- Lengthwise bearer in the base frame of a walk-through cleanroom air shower, under a floor that people and carts cross.
- Each of the two 1000 mm modules has five, 410 mm apart, from 820 left to 820 right of the centreline. That makes 1000 a year.
- Its ends meet the flat sides of two mild steel cross beams, 923.8 mm apart. The beams stand on the site floor and their tops are at 38.1 mm.
- Side cabinets rest on beams and outermost joists, from 820 mm outward; the floor panel rests on every joist and ends at 817.
- A 300 kg cart puts about 750 N on each castor, and two may follow one joist. An uneven site floor may leave it unsupported between the beams.
- At one outermost joist, a 4.2 mm tapping screw earths the floor at mid-length, 808 mm from the centreline.
- Indoors, 10 to 35 °C.

The top has to lie level with the beams, so I use 38.1 mm square tube in S235, which welds to them directly. The 38.1 width also suits the outermost places: inside the rounded corners, the floor's edge gets 13 mm of flat bearing and the cabinet's 16.

The wall is 1.6 mm. The worst case is both castors at mid-span with nothing beneath: 1500 x 924 / 4 = 346,500 N·mm. At the drilled section, with a modulus of about 2460 mm³, that is 141 MPa, against a yield of 235.

The ends are sawn square at 923.8 mm, because they butt on flat tube sides. Welding closes both ends, so the trapped air needs a way out. One 3.3 mm hole in the top wall, at mid-length and 12 mm off the tube's centreline, does that. It is also the pilot for the earthing screw, 820 - 12 = 808 from the middle of the passage. All ten joists are therefore the same piece. They are powder coated with the welded base.

CAD program (FreeCAD, mm):

```python
"""Base joist. Its weld vent also takes the screw that earths the floor.

The origin is the middle of the tube, which runs along z; its top faces +y. At the joist with the screw, -x points to the passage's centreline.
"""

import FreeCAD as App
import Part
from FreeCAD import Vector

TUBE, TUBE_WALL = 38.1, 1.6
TAPPING_PILOT = 3.3
DEPTH = 2000
MODULE = DEPTH / 2
FLOOR_SCREW_INSET = 12


def at_y(y):
    """Sketch plane with axes x, z; it faces -y."""
    return App.Placement(Vector(0, y, 0), App.Rotation(Vector(1, 0, 0), 90))


def holes(shape, plane, points, d, reach=4):
    """Round holes that run so far to each side of a plane."""
    for x, y in points:
        hole = Part.makeCylinder(d / 2, 2 * reach, Vector(x, y, -reach))
        hole.Placement = plane * hole.Placement
        shape = shape.cut(hole)
    return shape


def rounded_bar(width, radius, length):
    bar = Part.makeBox(width, width, length, Vector(-width / 2, -width / 2, -length / 2))
    corners = [e for e in bar.Edges if e.BoundBox.ZLength > length / 2]
    return bar.makeFillet(radius, corners)


def square_tube(tube_length):
    outside = rounded_bar(TUBE, 2 * TUBE_WALL, tube_length)
    inside = rounded_bar(TUBE - 2 * TUBE_WALL, TUBE_WALL, tube_length)
    return outside.cut(inside)


joist = square_tube(MODULE - 2 * TUBE)
joist = holes(joist, at_y(TUBE / 2), [(-FLOOR_SCREW_INSET, 0)], TAPPING_PILOT)

result = joist
Part.show(result)
```
